Each quadcopter has four of these arms, 80,000 a year, and I want one part number for all corners, although left and right are mirrored.

Measure inward along the arm from the motor's axis. The motor sits on top: four M3 screws on a 19 mm circle, at 45 degrees to the arm, base 25 mm across with an 8 mm bore. The root is clamped between two flat plates by M3 screws at 177 and 190 mm, and set by 2.5 mm pins at 183.5 and 197 mm. At 202.6 mm the arm's centreline meets the aircraft's middle plane, 34 degrees off square, where the opposite arm begins. A flat brace is bolted underneath with M3 screws at 63.5 and 72.5 mm, 10 mm to the side on which the root is longer.

The rotor pulls up with 30 N. The tip may lift 4 mm at most.

Stiffness settles the section. At 14 x 6 mm in aluminium 7075-T6 the tip lifts 30 x 177³ / (3 x 71,000 x 252) = 3.1 mm. With 5 mm sheet it would be 5.4 mm. Strength has plenty in hand: 82 MPa at the outer root screw, where the hole weakens the arm.

The arm is flat and the same on both faces, so it can be turned over for the mirrored corners. That also lets it be blanked from sheet. The holes and the small window at the tip are milled afterwards, since most are narrower than the 6 mm sheet is thick.

The pin holes are 2.53 mm, a close sliding fit. The end widens to about 32 mm under the motor. A lug on one side reaches 14.5 mm from the centreline and leaves 2.9 mm of metal outside the brace holes. The root is cut at 34 degrees, 0.1 mm short of the middle plane.

CAD program (FreeCAD, mm):

```python
"""Arm."""

import FreeCAD as App
import Part
from FreeCAD import Vector
from math import cos, radians, sin, tan

ARM_T = 6
M3_CLEAR = 3.2
MOTOR_X = 168
SWEEP = 34
ARM_W = 14
ARM_PAD = [(-22, 7, 12), (-6.5, 16.3, 3), (0, 12.3, 2.5), (5, 16.3, 3), (27.5, 2, 1.5)]
ARM_LUG = [(-84, 7, 3), (-76.5, 14.5, 2), (-61, 14.5, 2), (-55, 7, 3)]
ARM_WINDOW = [(15, -6, 1.5), (26, 0, 1.5), (15, 6, 1.5)]
ROOT_SCREWS, ROOT_GAP = (-190, -177), 0.1
ROOT_DOWELS = (-197, -183.5)
DOWEL_SLIP = 2.53
BRACE_SCREWS, BRACE_T_OFF = (-72.5, -63.5), 10
MOTOR_PCD, MOTOR_OPENING = 19, 8  # motor base, four M3 on a 19 mm circle


def outline(corners):
    """A face from corners (x, y, radius)."""
    points = [Vector(x, y, 0) for x, y, _ in corners]
    arcs = []
    for i, (x, y, r) in enumerate(corners):
        p = points[i]
        u = (points[i - 1] - p).normalize()
        v = (points[(i + 1) % len(points)] - p).normalize()
        a = u.getAngle(v) / 2
        start = p + u * (r / tan(a))
        middle = p + (u + v).normalize() * (r / sin(a) - r)
        end = p + v * (r / tan(a))
        arcs.append((start, middle, end))
    edges = []
    for i, (start, middle, end) in enumerate(arcs):
        edges.append(Part.Arc(start, middle, end).toShape())
        edges.append(Part.LineSegment(end, arcs[(i + 1) % len(arcs)][0]).toShape())
    return Part.Face(Part.Wire(edges))


def hole(x, y, radius):
    """A cutter through the arm's thickness."""
    return Part.makeCylinder(radius, ARM_T + 2, Vector(x, y, -1))


half = ARM_W / 2
root = [((ROOT_GAP - MOTOR_X - t * sin(radians(SWEEP))) / cos(radians(SWEEP)), t, 2) for t in (half, -half)]
profile = outline([root[1], *((s, -t, r) for s, t, r in ARM_PAD), *reversed(ARM_PAD), *reversed(ARM_LUG), root[0]])
arm = profile.extrude(Vector(0, 0, ARM_T))

cutters = [outline(ARM_WINDOW).extrude(Vector(0, 0, ARM_T + 2)).translated(Vector(0, 0, -1))]
cutters.append(hole(0, 0, MOTOR_OPENING / 2))
for angle in (45, 135, 225, 315):
    cutters.append(hole(MOTOR_PCD / 2 * cos(radians(angle)), MOTOR_PCD / 2 * sin(radians(angle)), M3_CLEAR / 2))
for x, y in [*[(s, 0) for s in ROOT_SCREWS], *[(s, BRACE_T_OFF) for s in BRACE_SCREWS]]:
    cutters.append(hole(x, y, M3_CLEAR / 2))
for s in ROOT_DOWELS:
    cutters.append(hole(s, 0, DOWEL_SLIP / 2))

result = arm.cut(cutters)
Part.show(result)
```
